Each coolant feed on a rack manifold joins through a union, and this is the piece between the manifold's neck and the elbow above it. Take the neck's end face as datum. The neck is bored 38.1 mm for 23.5 mm down, with a lead-in at its mouth, and 32 mm beyond. A loose M48 x 2 nut reaches 16 mm down over the neck. The nut's collar has a 38.5 mm bore, and its pulling face lies 5 mm above the datum. The elbow has a 38.1 mm socket, 12 mm deep, that starts 17 mm up and will be brazed. The joint must take 20.7 bar, pass 60 l/min without a step, and have its seal safely inside before the nut catches its thread. We need 4,000 a year.

Getting the seal in before the thread means that it must lie beyond the nut's 16 mm reach. I make the nose 23 mm long and centre the O-ring groove 19 mm down, so the fitter sees the O-ring enter while the nut is still free. The groove's 34.9 mm root squeezes a 2 mm cord by 20% in the 38.1 mm bore and leaves a wall of 1.45 mm over the 32 mm passage.

A 44.5 mm flange, 5 mm thick, sits on the neck's end and fills the space up to the nut's pulling face. It is small enough to pass through the nut's thread. At 20.7 bar the joint is pushed apart with about 2.4 kN, and the nut holds it on roughly 290 mm² of flange, 8 MPa.

Above it a plain 38 mm shank runs through the nut into the elbow's socket, with a 0.05 mm gap for the braze. The nut goes on first and is then captive. The nipple is turned from thick 316 tube.

CAD program (CadQuery, mm):

```python
"""Union nipple."""

import cadquery as cq

HEIGHT = 35
FEED_BORE = 32
NIPPLE_D = 38
FEED_SOCKET_L = 12
NECK_H = 37
NIPPLE_NOSE, NIPPLE_FLANGE, NIPPLE_FLANGE_H, NIPPLE_GROOVE, NIPPLE_RING_Z = 23, 44.5, 5, 34.9, -19  # nose and O-ring stand out of the nut, and enter before its thread
ELBOW_LEG = 46
HOSE_Z = 135
NECK_TOP = HEIGHT + NECK_H
NIPPLE_TOP = HOSE_Z - ELBOW_LEG + FEED_SOCKET_L - NECK_TOP


def groove(d, root, middle, width):
    """The ring to cut away for an O-ring groove."""
    return (
        cq.Workplane("XY", origin=(0, 0, middle - width / 2))
        .circle(d / 2)
        .circle(root / 2)
        .extrude(width)
    )


flange = (
    cq.Workplane("XY")
    .circle(NIPPLE_FLANGE / 2)
    .extrude(NIPPLE_FLANGE_H)
    .edges("%CIRCLE")
    .chamfer(0.3)
)

piece = (
    cq.Workplane("XY", origin=(0, 0, -NIPPLE_NOSE))
    .circle(NIPPLE_D / 2)
    .extrude(NIPPLE_NOSE + NIPPLE_TOP)
    .edges("%CIRCLE")
    .chamfer(0.5)
    .union(flange)
    .cut(groove(NIPPLE_FLANGE, NIPPLE_GROOVE, NIPPLE_RING_Z, 2.65))
    .faces(">Z")
    .workplane(origin=(0, 0, 0))
    .hole(FEED_BORE)
)

result = piece
```
